- Carries a limit switch along the outside of an actuator's tube; a fitter sets it by hand. One per actuator, 300 a year.
- Tube: 50 mm across. It has a groove on its left, 5.2 mm wide and 1.5 mm deep, along which the ring moves 48.5 mm. The groove is there to keep the ring upright.
- Switch: 10.2 mm wide, 6.4 mm thick, lying flat on top with its length along the tube. Two M2 x 10 screws, 9.5 mm apart along the tube and 2.9 mm from its right edge, go down through it. Its mid-thickness should be within 0.5 mm of 32 mm above the tube's axis.
- Collars of 28 mm diameter pass on a rod whose centre is 44.6 mm from the tube's axis, up on the left.
- A wire loom passes 38 mm above the axis.
- Vibration; the only load is the switch's light roller.

Passing collars leave 44.6 - 14 = 30.6 mm from the axis, so the ring gets an outside diameter of 59 mm and clears them by about 1 mm. It is turned from aluminium tube, milled and tapped, then anodised. The bore of 50.2 mm slides on the tube.

A flat on top, 29 mm from the axis, puts the switch's middle at 32.2 mm. The flat is 10.8 mm wide, with the screws near its middle; the switch overhangs it by 2 mm on the left. Under it 3.9 mm of wall takes the M2 threads, and the screws use 3.6 mm of it. Their heads stay under the loom.

An M5 set screw on the left enters the tube's groove. It locks the ring, stops it turning and ends its travel. A 6 mm screw on the groove's floor ends flush with the ring. The ring is 16 mm wide.

The model, in FreeCAD:

```python
"""Switch ring, stood on one end: the tube's axis is z, its top is +y and its left is -x."""

import FreeCAD as App
import Part
from FreeCAD import Vector

EDGE = 0.5
TUBE_D = 50
SWITCH_PITCH = 9.5
RING_BORE = TUBE_D + 0.2
RING_D = 59
RING_W = 16
RING_FLAT = 29
RING_SCREW_D = 5
REAR_SWITCH_X = -0.2
SWITCH_HOLES = (-SWITCH_PITCH / 2, SWITCH_PITCH / 2)


def ring(bore, outside, length, edge):
    """A plain ring with chamfered edges, stood on the origin."""
    inner, outer = bore / 2, outside / 2
    section = Part.makePolygon([
        Vector(outer - edge, 0, 0),
        Vector(outer, 0, edge),
        Vector(outer, 0, length - edge),
        Vector(outer - edge, 0, length),
        Vector(inner + edge, 0, length),
        Vector(inner, 0, length - edge),
        Vector(inner, 0, edge),
        Vector(inner + edge, 0, 0),
        Vector(outer - edge, 0, 0),
    ])
    return Part.Face(section).revolve(Vector(0, 0, 0), Vector(0, 0, 1), 360)


carrier = ring(RING_BORE, RING_D, RING_W, EDGE)
carrier = carrier.cut(Part.makeBox(RING_D, RING_D, RING_W + 2, Vector(-RING_D / 2, RING_FLAT, -1)))
for hole in SWITCH_HOLES:
    place = Vector(REAR_SWITCH_X, RING_FLAT, RING_W / 2 + hole)
    carrier = carrier.cut(Part.makeCylinder(2 / 2, RING_FLAT, place, Vector(0, -1, 0)))
carrier = carrier.cut(Part.makeCylinder(RING_SCREW_D / 2, RING_D / 2, Vector(-RING_D / 2, 0, RING_W / 2), Vector(1, 0, 0)))

result = carrier
Part.show(result)
```
